- Seals the place where four leads leave a motor's housing, against dust and lint. The motor is rated IP40, which by itself only asks that solids of 1 mm and more stay out. Two of these close one opening; 40,000 a year.
- Opening: a notch 24 mm wide at its floor and 24.5 mm at the top, 7.5 mm high, in a wall 3.4 mm thick at the notch's floor and 3.0 mm at its top. A screwed-on metal cover closes the top.
- Leads, measured sideways from the notch's middle, all at half its height: 3 mm diameter at -6.5, -2.5 and 1.5 mm; 4 mm diameter at 6 mm.
- The thicker lead already has a plug 11.8 mm wide on its inner end, so it can't be threaded through a hole.
- A clamp begins 1.7 mm inside the wall and takes any pull on the leads.
- Indoors, up to 40 °C outside; the housing runs warmer.

The plug rules out a closed ring, so the seal splits through the middle of the leads. The split is at half height and the section is the same front to back. One moulding turned over therefore makes the other half, and one cavity shape serves both.

Each half is 4.4 mm high. The pair stands 8.8 mm free, and the cover squeezes it to 7.5 mm, about 15%, which closes the rubber round the leads and against the notch. The neck is 25 mm wide, so it also presses on the sides of the notch.

At both ends, lips 1.5 mm deep stand on either face of the wall and keep the grommet from sliding in or out. The inner ones just clear the clamp.

The half-round grooves match the leads' diameters, with 1 mm of rubber between neighbours. I use NBR, compression-moulded and parted on the flat back, from which every groove and lip draws.

CAD program (CadQuery, mm):

```python
"""Grommet. One of two like halves, so that leads with their plugs can be laid in; lips on both sides of the wall keep it in the notch."""

import math
import cadquery as cq

frame = 86
draft_out, draft_in = 1, 2
rear_length = 28.5
web_to = 19
room_inset = 3.5
cover_t = 2
cover_seat = rear_length - cover_t
lead_d = 3
lead_ys = (-6.5, -2.5, 1.5)
signal_d, signal_y = 4, 6
grommet_lip, grommet_high, grommet_w = 1.5, 4.4, 25  # the cover squeezes two halves from 8.8 to 7.5


def lean(length, angle):
    return length * math.tan(math.radians(angle))


grommet_inside = frame / 2 - room_inset - lean(cover_seat - web_to, draft_in)
grommet_outside = frame / 2 - lean(web_to, draft_out)
grommet_holes = [(y, lead_d) for y in lead_ys] + [(signal_y, signal_d)]

thick = grommet_outside - grommet_inside
grommet = (
    cq.Workplane("XY")
    .rect(thick + 2 * grommet_lip, grommet_w + 2 * grommet_lip)
    .extrude(grommet_high)
    .edges("|Z")
    .fillet(0.6)
    .cut(
        cq.Workplane("XY")
        .rarray(1, grommet_w + 10, 1, 2)
        .rect(thick, 10)
        .extrude(grommet_high)
    )
)
for y, d in grommet_holes:
    grommet = grommet.cut(
        cq.Workplane("YZ")
        .moveTo(y, grommet_high)
        .circle(d / 2)
        .extrude(thick + grommet_lip, both=True)
    )

result = grommet
```
